A light figure runs on the spot above a box, on one thin upright rod. Its socket in the box is short, so the rod needs a second bearing place just above the lid. Datum: the rod's axis at the lid's flat top.

- Rod 2 mm in diameter, held below datum in a 2.1 mm hole 7.5 mm deep.
- Roughly halve the lean that the socket's play allows. The head is 191 mm above datum.
- The figure's feet pass on both sides. With the leg hinges' end play taken up they come within 3.7 mm of the rod's axis, and down to 5 mm above the lid.
- The rod is already in place, so this part comes down over its upper end.
- In full view. Indoors; one a year.

With 0.1 mm of play over 7.5 mm, the rod can lean by 0.76°, which moves the head by 2.5 mm. A block 7 mm high with the same 2.1 mm hole makes the guided length 14.5 mm and brings this down to 0.4°, or 1.3 mm.

The feet set the width. At 7 mm the block reaches 3.5 mm from the axis and stays 0.2 mm clear of a foot with that play taken up. The square base gives 7 x 7 mm for glue on the lid.

One small block is quickest to print, in solid brown PLA. It prints upright, and the hole is then drilled to size, because a printed 2 mm hole comes out tight and uneven. A small countersink at the top eases the hole's mouth. The upright edges are rounded by 1.2 mm and the top is chamfered, since the block is seen.

CAD program (FreeCAD, mm):

```python
"""Rod block."""

import FreeCAD as App
import Part
from FreeCAD import Vector

BLOCK, BLOCK_H = 7, 7
ROD_D = 2
GLUE_PLAY = 0.1
LEAD_IN = 0.3

block = Part.makeBox(BLOCK, BLOCK, BLOCK_H, Vector(-BLOCK / 2, -BLOCK / 2, 0))
upright_edges = [e for e in block.Edges if abs(e.CenterOfMass.z - BLOCK_H / 2) < 1e-4]
block = block.makeFillet(1.2, upright_edges)
top_edges = [e for e in block.Edges if abs(e.CenterOfMass.z - BLOCK_H) < 1e-4]
block = block.makeChamfer(0.6, top_edges)

hole_r = (ROD_D + GLUE_PLAY) / 2
hole = Part.makeCylinder(hole_r, BLOCK_H)
countersink = Part.makeCone(hole_r, hole_r + LEAD_IN, LEAD_IN, Vector(0, 0, BLOCK_H - LEAD_IN))
block = block.cut(hole).cut(countersink)

result = block
Part.show(result)
```
